- Clamps the outer rings of two angular contact bearings that take the thrust of a ball screw: up to 930 N either way.
- Datum: screw axis and the housing's front face.
- Housing bore 28 H7; the first ring lies 2 mm inside the face. The bearing pair may be up to 0.5 mm under width and must still be clamped.
- Inner rings, about 17 in diameter, and a 16 mm screw turn through the middle.
- Four M3 threads in the housing on a 26 mm square.
- A carriage passes over: its blocks run 17.5 mm either side of the axis, its ceiling is 18 mm above, and it comes within 14 mm of the housing face.
- 300 needed each year; dry and clean, lightly greased.

The clamping force must reach the rings and never stop at the housing. A spigot 3 mm long enters the bore, where the ring lies 2 mm deep, so the plate stands 1 mm off the face. A pair 0.5 mm under width still leaves 0.5 mm.

The spigot is 27.9 in diameter, an easy fit in the 28 bore. The 22 mm hole leaves it bearing on the outer ring only, well clear of the turning inner ring.

The plate is 33 square, which keeps it 1 mm from the passing blocks. It is 4 mm thick; with the M3 heads it stands 8 mm out of the 14 available. At 930 N each screw takes about 230 N. C45 steel keeps so thin a plate stiff between its corner screws. Spigot, bore and outline are milled in one set-up and the part is blackened.

The model, in CadQuery:

```python
"""Bearing retainer. Its spigot bears on the outer rings; the plate stays clear of the housing.

z runs along the screw axis into the housing. The plate's inner face lies at z = 0, the housing's front face at z = 1.
"""

import cadquery as cq

CLEAR = {3: 3.4, 4: 4.5, 5: 5.5}
LEAD_IN = 0.3
FIXED_BEARING = (12, 28, 8)
FIXED_Y = 20
SHOULDER_Y = FIXED_Y + 2 * FIXED_BEARING[2]
RETAINER_T, RETAINER_GAP, RETAINER_BORE, RETAINER_SPIGOT_D, RETAINER_R = 4, 1, 22, 27.9, 3
RETAINER_PITCH = 26
RETAINER_HOLES = [(sx * RETAINER_PITCH / 2, sz * RETAINER_PITCH / 2) for sx in (1, -1) for sz in (1, -1)]
TOWER_X = 16.5
TOWER_Y = (FIXED_Y - 2, SHOULDER_Y + 3)

RETAINER_SPIGOT_L = FIXED_Y - TOWER_Y[0] + RETAINER_GAP

retainer = (
    cq.Workplane("XY")
    .rect(2 * TOWER_X, 2 * TOWER_X)
    .extrude(-RETAINER_T)
    .edges("|Z")
    .fillet(RETAINER_R)
    .faces(">Z")
    .workplane(origin=(0, 0, 0))
    .circle(RETAINER_SPIGOT_D / 2)
    .extrude(RETAINER_SPIGOT_L)
    .faces(">Z")
    .edges()
    .chamfer(LEAD_IN)
    .faces(">Z")
    .workplane(origin=(0, 0, 0))
    .hole(RETAINER_BORE)
    .pushPoints(RETAINER_HOLES)
    .hole(CLEAR[3])
)

result = retainer
```
